One guide shaft of an air slide also ties its two end plates together and brings air to the far one. Measured from the near plate's outer face, that plate is 12.5 mm thick and grips the shaft in a 12 mm slit clamp. The far plate's inner face is at 264.5. There a 12 mm seat is 3 deep, followed by an O-ring seat 8.4 mm across and 2.2 deep, then an M8 x 1 thread that ends 18.5 from the inner face. An M5 air fitting with a 7.8 mm gasket seals on the near end. Two bronze bushes of 12 mm bore run between the plates. The shaft carries 36 N, plus about 20 N m of bending at the far end at each hard stop, millions of times. Proof pressure is 10.5 bar, and 3,000 are needed yearly.

This is a bearing surface, a tie bolt and a pipe in one. C45 thick-walled tube is turned, ground to 11.95 mm and hard chromed to a finished 12 f7, 11.966 to 11.984 mm, for the bushes, with the stub masked. The 4 mm airway costs only about 1% of the bending stiffness.

The body is 267.5 mm to its shoulder, so its near end lies flush for the gasket. A 14 mm stub follows. Repeated bending is hardest on the stub's thread, so a 6.8 mm neck, 6 mm long with 0.5 mm radii, comes before it. At an estimated 6.3 kN of preload the neck stretches 6,300 x 6 / (23.8 x 210,000) = 0.008 mm, which helps it stay tight. The neck also carries a thin 1 mm O-ring, which leaves the shoulder its width.

Two flats, 10 mm across and 4 mm long, take a spanner at the near end. They disappear into the clamp.

The part in build123d (millimetres):

```python
"""Hollow shaft."""

import math
from build123d import *

STROKE = 190
SHAFT_BORE = 12  # bushes and seats, H7
SHAFT_D = SHAFT_BORE - 0.05  # ground; f7 with its chrome
STOP_PROUD = 1  # of the plates' inner faces
BLOCK_L = 60
SPAN = STROKE + BLOCK_L + 2 * STOP_PROUD
LEAD_IN = 0.5
DRILL_POINT = 140
PITCH = {2.5: 0.45, 3: 0.5, 4: 0.7, 5: 0.8, 6: 1, 8: 1}  # metric coarse, and M8 x 1
PORT_PLATE_T = 12.5
SHAFT_SEAT_DEPTH = 3
PORT_THREAD = 5  # M5 x 0.8 air port, for the short studs of ISO 16030
HOLLOW_SHAFT_L = PORT_PLATE_T + SPAN + SHAFT_SEAT_DEPTH  # to its shoulder
AIRWAY_D = 4
PORT_THREAD_DEPTH = 6
PORT_DRILL_DEPTH = 9
STUB_THREAD = 8  # M8 x 1
STUB_L = 14
SHOULDER_EDGE = 0.2  # small, to leave the shoulder its width
SHAFT_FLATS = (10, 4)  # across and length, for a spanner; they end up inside the clamp
NECK_D = 6.8
NECK_L = 6  # long, so that it keeps its preload and spares the thread when the carriage strikes a stop
NECK_R = 0.5
THREAD_CHAMFER = 0.7
UP = (Align.CENTER, Align.CENTER, Align.MIN)
DOWN = (Align.CENTER, Align.CENTER, Align.MAX)
SIDES = (-1, 1)


def face(origin, outward):
    return Plane(origin=origin, z_dir=outward).location


def point_length(d):
    return d / 2 / math.tan(math.radians(DRILL_POINT / 2))


def core(thread):
    """The tap drill."""
    return round(thread - PITCH[thread], 1)


def counterbore(d, depth, lead_in=0):
    Cylinder(d / 2, depth, align=DOWN, mode=Mode.SUBTRACT)
    if lead_in:
        Cone(d / 2, d / 2 + lead_in, lead_in, align=DOWN, mode=Mode.SUBTRACT)


def drilled(d, depth):
    counterbore(d, depth)
    with Locations((0, 0, -depth)):
        Cone(0, d / 2, point_length(d), align=DOWN, mode=Mode.SUBTRACT)


def tapped(thread, depth, drill_depth):
    drilled(core(thread), drill_depth)
    counterbore(thread, depth)


def rims(part, radius):
    return [e for e in part.edges().filter_by(GeomType.CIRCLE) if abs(e.radius - radius) < 1e-4]


across, flats_l = SHAFT_FLATS
with BuildPart() as shaft:
    Cylinder(SHAFT_D / 2, HOLLOW_SHAFT_L, align=UP)
    chamfer(shaft.faces().sort_by(Axis.Z)[0].edges(), LEAD_IN)
    chamfer(shaft.faces().sort_by(Axis.Z)[-1].edges(), SHOULDER_EDGE)
    with Locations(*[(0, s * (across + SHAFT_D) / 2, 0) for s in SIDES]):
        Box(SHAFT_D, SHAFT_D, flats_l, align=UP, mode=Mode.SUBTRACT)
    with Locations((0, 0, HOLLOW_SHAFT_L)):
        Cylinder(NECK_D / 2, NECK_L, align=UP)
    with Locations((0, 0, HOLLOW_SHAFT_L + NECK_L)):
        Cylinder(STUB_THREAD / 2, STUB_L - NECK_L, align=UP)
    chamfer(shaft.faces().sort_by(Axis.Z)[-1].edges(), THREAD_CHAMFER)
    fillet(rims(shaft, NECK_D / 2), NECK_R)
    with Locations(face((0, 0, 0), (0, 0, -1))):
        counterbore(AIRWAY_D, HOLLOW_SHAFT_L + STUB_L)
        tapped(PORT_THREAD, PORT_THREAD_DEPTH, PORT_DRILL_DEPTH)

result = shaft.part
```
